At each end of a combat robot's spinning weapon, a bronze thrust washer (8.2 mm bore, 12.7 mm outside) needs a hard face to run on at up to 14,000 rpm. The disc gives it that face on the soft aluminium upright. The upright has a seat 14 mm in diameter and 1.7 mm deep, concentric with a fixed 7.94 mm bolt that passes through everything. Behind the bolt, the upright's face is also cut away by a half-ring pocket reaching out to 17.5 mm radius, which should be covered against debris; where the pocket runs on toward the box it may stay open. With the weapon centred, the washer's face stands 2.3 mm from the upright, and 0.3 mm of that must remain as play. Side loads come from the 0.22 kg weapon in 1 m falls. Four a year.

The washer's rim slides at 1,466 rad/s × 6.35 mm = 9.3 m/s, so the face matters more than the body. I turn the disc from 6061 and hard-anodise it to 25 µm: a light piece with a hard skin for the bronze.

The 2.3 mm gap less the play fixes the thickness at 2 mm. The diameter is 38 mm, which covers the half ring and reaches 1.5 mm past it. A spigot of 14.05 mm presses into the 14 mm seat and holds the disc without screws. That is its size once anodised: about half the skin builds outward, 0.0125 mm a side, so I turn the spigot to 14.025 mm. Turned to 14.05 mm, it would press by 0.075 mm instead of 0.05 mm. It is 1.5 mm long in a 1.7 mm seat, so the disc beds on the upright's face and not on the spigot's end.

The bore is 8.2 mm, clear of the bolt. A 0.3 mm chamfer leads the spigot in, and another breaks the bore's edge on the running side.

The part in CadQuery (millimetres):

```python
"""Disc. Pressed into the upright by its spigot; a thrust washer runs on its hard face."""

import cadquery as cq

DISC_D, DISC_T, DISC_BORE = 38, 2, 8.2
DISC_SEAT_D = 14
DISC_PRESS = 0.05
DISC_SPIGOT_L = 1.5
LEAD_IN = 0.3


def section(points):
    """Half section of a turned piece, as radius and height."""
    return cq.Workplane("XZ").polyline(points).close()


def disc_profile():
    p = (DISC_SEAT_D + DISC_PRESS) / 2
    return [(p - LEAD_IN, -DISC_SPIGOT_L), (p, LEAD_IN - DISC_SPIGOT_L), (p, 0), (DISC_D / 2, 0), (DISC_D / 2, DISC_T)]


b = DISC_BORE / 2
part = section(
    [(b, -DISC_SPIGOT_L), *disc_profile(), (b + LEAD_IN, DISC_T), (b, DISC_T - LEAD_IN)]
).revolve(360, (0, 0, 0), (0, 1, 0))

result = part
```
